- Right-hand door of a machine's switch cabinet, carrying operating controls. Datum: the door's middle, 1600 mm above the floor; x toward the hinges, y up.
- Hinge axis at x 299. Two hinge leaves, each with two M5 screws, at x 277, y ±500 ± 18.
- The other door begins at x −303. The cabinet ends at y ±625.
- Latch axis at (−222, 80): 22 mm body, two M5 screws 46 apart, upright.
- Isolator shaft at (140, 400); its handle is 76 mm square, with two M5 screws 56 apart, level.
- An earth wire from the cabinet ends on the door's inner face at (220, −300).
- To be carried: nine lamps, three selectors and a stop button, all for 22.5 mm holes. Heads are 30 mm, the stop's 60 mm.
- A hollow seal, 586 × 1226 mm outside, pushes back with 0.1 N/mm, about 360 N.
- Sludge spray. 12 a year.

The door must press a long seal with one latch, so it has to be stiff. I use flat 4.76 mm mild steel, laser-cut. A 3 mm sheet would bend nearly four times as far, and folded edges would get in the way of seal and hinges. The lower corner on the latch side, 700 mm from the latch, is where the seal should be checked.

The door is 594 × 1244 mm: 2 mm short of the hinge axis and 6 mm from the other door.

Controls stand in columns 120 mm apart, which leaves 90 mm between lamp heads for gloved fingers. The stop button sits at (−60, 100), 1.7 m above the floor, with no other control beside it but the isolator's handle, which stays over 100 mm clear. Hinge and handle screws go into M5 threads in the plate, so no nuts are needed behind it.

Painted hinges are no earth, so an M6 stud, 16 mm long, is welded to the inner face at (220, −300) for the earth wire. Its foot is kept free of paint.

The isolator's handle sits at (140, 20), 1.62 m above the floor. With the shaft at (140, 400) it would sit at 2.0 m, 0.1 m over the limit of IEC 60204-1. I therefore ask the designer of the cabinet's mounting plate to let the isolator and the main starter change places. The starter moves up 230 mm, so that it ends at y 200. The isolator moves down 380 mm and reaches up to y 100, which leaves 100 mm between them for wires. The door fits only that layout.

The model, in build123d:

```python
"""Right cabinet door."""

import math
from build123d import *

T5 = 4.76
CLEAR = {3: 3.4, 5: 5.5, 6: 6.6, 8: 9, 10: 11, 12: 13.5, 16: 17.5, 20: 22, 24: 25}


def grid(xs, ys):
    return [(x, y) for x in xs for y in ys]


HINGE_GAP = 2
LEAF_SCREWS = grid((22,), (-18, 18))
LATCH_INSET = 75
LATCH_SCREWS = grid((0,), (-23, 23))
CONTROL_HOLE = 22.5
CABINET_DOOR, CABINET_DOOR_X, CABINET_HINGE_YS, CABINET_LATCH_Y = (594, 1244), 300, (-500, 500), 80
LAMPS = grid((-180, -60, 60), (510, 380, -60))
SELECTORS = grid((-180, -60, 60), (250,))
STOP_BUTTON = [(-60, 100)]
HANDLE_SCREWS = grid((-28, 28), (0,))
EARTH_STUD, EARTH_STUD_SIZE = (220, -300), (6, 16)  # M6 and its length; its foot stays free of paint
SWITCHGEAR = {  # what lies behind the doors: middle, from the cabinet's middle; width, height, depth
    "isolator": ((440, 20), (140, 160, 110)), "earth_relay": ((270, 400), (100, 110, 90)), "main_starter": ((420, 340), (180, 280, 190)),  # the isolator lies below the starter, to keep its handle under 1.9 m
    "service_starter": ((220, 110), (90, 200, 140)), "power_supply": ((40, 400), (150, 130, 130)), "safety_relay": ((-130, 400), (90, 110, 115)),
    "plc": ((-350, 400), (300, 130, 90)), "receiver": ((-350, 130), (200, 160, 80)), "grease_starter": ((125, 160), (45, 100, 90)),
    "breakers": ((20, 165), (126, 90, 75)), "valve_contactor": ((-175, 165), (55, 90, 100)), "earth_bar": ((40, -40), (120, 20, 30)),
    "right_strip": ((300, -450), (420, 60, 50)), "left_strip": ((-300, -450), (420, 60, 50))}


def discs(points, d, mode=Mode.ADD):
    with Locations(*points):
        Circle(d / 2, mode=mode)


def holes(points, d):
    discs(points, d, Mode.SUBTRACT)


def moved(points, x, y, angle=0.0):
    c, s = math.cos(math.radians(angle)), math.sin(math.radians(angle))
    return [(x + u * c - v * s, y + u * s + v * c) for u, v in points]


def latch_holes(point):
    holes([point], CONTROL_HOLE)
    holes(moved(LATCH_SCREWS, *point), CLEAR[5])


def cabinet_hinge_screws(way, screws):
    """From the middle of the door; way is the side that it hangs on."""
    return [(way * (CABINET_DOOR[0] / 2 + HINGE_GAP - u), y + v) for y in CABINET_HINGE_YS for u, v in screws]


def cabinet_latch_point(way):
    return way * (LATCH_INSET - CABINET_DOOR[0] / 2), CABINET_LATCH_Y


def handle_point():
    x, y = SWITCHGEAR["isolator"][0]
    return x - CABINET_DOOR_X, y


way = 1
controls = [*LAMPS, *SELECTORS, *STOP_BUTTON, handle_point()]
screws = moved(HANDLE_SCREWS, *handle_point())

with BuildPart() as part:
    with BuildSketch():
        RectangleRounded(*CABINET_DOOR, 6)
        holes([*cabinet_hinge_screws(way, LEAF_SCREWS), *screws], 5)
        latch_holes(cabinet_latch_point(way))
        holes(controls, CONTROL_HOLE)
    extrude(amount=T5)
    with BuildSketch():  # the earth stud, welded to the inner face
        discs([EARTH_STUD], EARTH_STUD_SIZE[0])
    extrude(amount=-EARTH_STUD_SIZE[1])

result = part.part
```
